- Job: close the window across the nose of a small camera drone, where upper and lower shells meet, with a dark glossy band that marks the front.
- Datum: the shells' joint plane, the centre line and the foremost point of the nose.
- The nose is an arc of 115 mm radius in plan.
- The window is 42.0 mm wide at the joint. Its lower edge lies 0.5 mm below the joint out to 17.4 mm each side, then falls to 2.5 mm below at 20.9 mm. Its upper edge lies 2.3 mm above at the ends and 3.7 mm above in the middle.
- Two pins of the lower shell, 1.45 mm thick and 1.9 mm high, rise from the joint plane 10 mm each side of centre and 4.4 mm behind the nose.
- Wires pass from 7 mm behind the nose.
- It sees sun, fingers and light knocks; no working load.
- 50,000 a year.

The band is in plain view and carries nothing, so surface and fit decide. Smoked polycarbonate, injection moulded in a polished cavity, gives colour and gloss without paint.

The outline follows the window with 0.12 mm of gap all round. The outer face runs at 114.85 mm radius, 0.15 mm inside the nose, so an edge doesn't stand proud and catch. It is crowned by 0.3 mm, and the wall is 1.4 mm at the joint, thinning to 0.9 mm at the top edge.

Two lugs, 4 mm wide and 0.7 mm thick, reach back from the joint plane. Their 1.7 mm holes drop over the pins with room for moulding error. The window's edges keep the strip from lifting, so it needs no adhesive. The lugs end 6.4 mm behind the nose, short of the wires. The gate sits on the back of the band at the joint plane, midway between the lugs, where the wall is thickest and the mark is hidden. It isn't on a lug, because 0.7 mm freezes in about a quarter of the time that 1.4 mm takes, too soon to pack the band, and the face would sink.

The face sets the lugs' thickness: at 0.7 mm they have half of the 1.4 mm wall they join. At 1.1 mm they would have about 80%, and above some 60% a sink mark shows in front of them, plainest on dark gloss.

CAD program (FreeCAD, mm):

```python
"""Nose strip, drawn where it sits in the drone: the nose points to -y with its foremost point at y = -76, z is up, and the shells' joint plane is z = 38.5."""

import math
import FreeCAD as App
import Part
from FreeCAD import Vector

NOSE_Y, NOSE_R = -76.0, 115  # the nose is an arc in plan
SEAM_FRONT_Z = 38.5
STRIP_HALF, STRIP_KINK, STRIP_Z = 21.0, 17.4, (36.0, 38.0, 40.8, 42.0)  # ends low, middle low, ends high, middle high; the last sets the rounded top edge, which peaks at 42.2
STRIP_PIN_X, STRIP_PIN_Y = 10.0, -71.6


def both(x, y):
    return [(x, y), (-x, y)]


def whole(half):
    """The corners of a symmetric outline from those of its +x half."""
    return half + [(-c[0], *c[1:]) for c in half[::-1] if c[0]]


def outline(corners, z=0.0, inset=0.0):
    """A closed wire at height z through corners (x, y, radius), moved inward by inset."""
    points = [Vector(c[0], c[1], z) for c in corners]
    count = len(points)
    sense = math.copysign(1, sum(points[i - 1].cross(points[i]).z for i in range(count)))
    ends = []
    for i, corner in enumerate(corners):
        a = (points[i] - points[i - 1]).normalize()
        b = (points[(i + 1) % count] - points[i]).normalize()
        bend = math.atan2(a.cross(b).z, a.dot(b))
        point = points[i] + Vector(-a.y - b.y, a.x + b.x, 0) * (sense * inset / (1 + a.dot(b)))
        if len(corner) > 2 and corner[2]:
            r = max(corner[2] - inset * math.copysign(1, bend * sense), 0.2)
            back = r * math.tan(abs(bend) / 2)
            middle = point + (b - a).normalize() * (r / math.cos(bend / 2) - r)
            ends.append((point - a * back, middle, point + b * back))
        else:
            ends.append((point,))
    edges = []
    for here, after in zip(ends, ends[1:] + ends[:1]):
        if len(here) == 3:
            edges.append(Part.Arc(*here).toShape())
        edges.append(Part.LineSegment(here[-1], after[0]).toShape())
    return Part.Wire(edges)


def prism(corners, z0, z1):
    """The outline at z0, drawn to z1."""
    return Part.Face(outline(corners, z0)).extrude(Vector(0, 0, z1 - z0))


def along(corners, y0, y1, inset=0.0):
    """A cross section (x, z, radius) drawn from y0 to y1."""
    section = outline(corners, -y0, inset).rotated(Vector(0, 0, 0), Vector(1, 0, 0), 90)
    return Part.Face(section).extrude(Vector(0, y1 - y0, 0))


def lathe(corners, x=0.0, y=0.0):
    """A profile (r, z) revolved about the upright through x, y."""
    points = [Vector(r, 0, z) for r, z in corners]
    profile = Part.Face(Part.makePolygon(points + points[:1]))
    return profile.revolve(Vector(0, 0, 0), Vector(0, 0, 1), 360).translated(Vector(x, y, 0))


def strip_window(inset=0.0):
    end_low, low, end_high, high = STRIP_Z
    lean = 0.1
    return along(whole([(STRIP_KINK, low, 1), (STRIP_HALF - lean, end_low, 0.4), (STRIP_HALF, SEAM_FRONT_Z), (STRIP_HALF - lean, end_high, 0.7), (0, 2 * high - end_high - 0.6, 110)]), NOSE_Y - 3, NOSE_Y + 4.3, inset)


def make_nose_strip():
    r, z = NOSE_R - 0.15, SEAM_FRONT_Z
    band = lathe([(r - 1.1, z - 4), (r - 0.3, z - 4), (r, z), (r - 0.3, z + 4), (r - 1.1, z + 4), (r - 1.4, z)], 0, NOSE_Y + NOSE_R)
    strip = band.common(strip_window(0.12))
    for x, y in both(STRIP_PIN_X, STRIP_PIN_Y):  # lugs, half as thick as the band's wall, so that its face doesn't sink
        lug = prism([(x - 2, y - 3.3), (x + 2, y - 3.3), (x + 2, y + 2, 1.9), (x - 2, y + 2, 1.9)], z, z + 0.7)
        strip = strip.fuse(lug).removeSplitter()
        strip = strip.cut(Part.makeCylinder(1.7 / 2, 3, Vector(x, y, z - 1)))
    return strip


result = make_nose_strip()
Part.show(result)
```
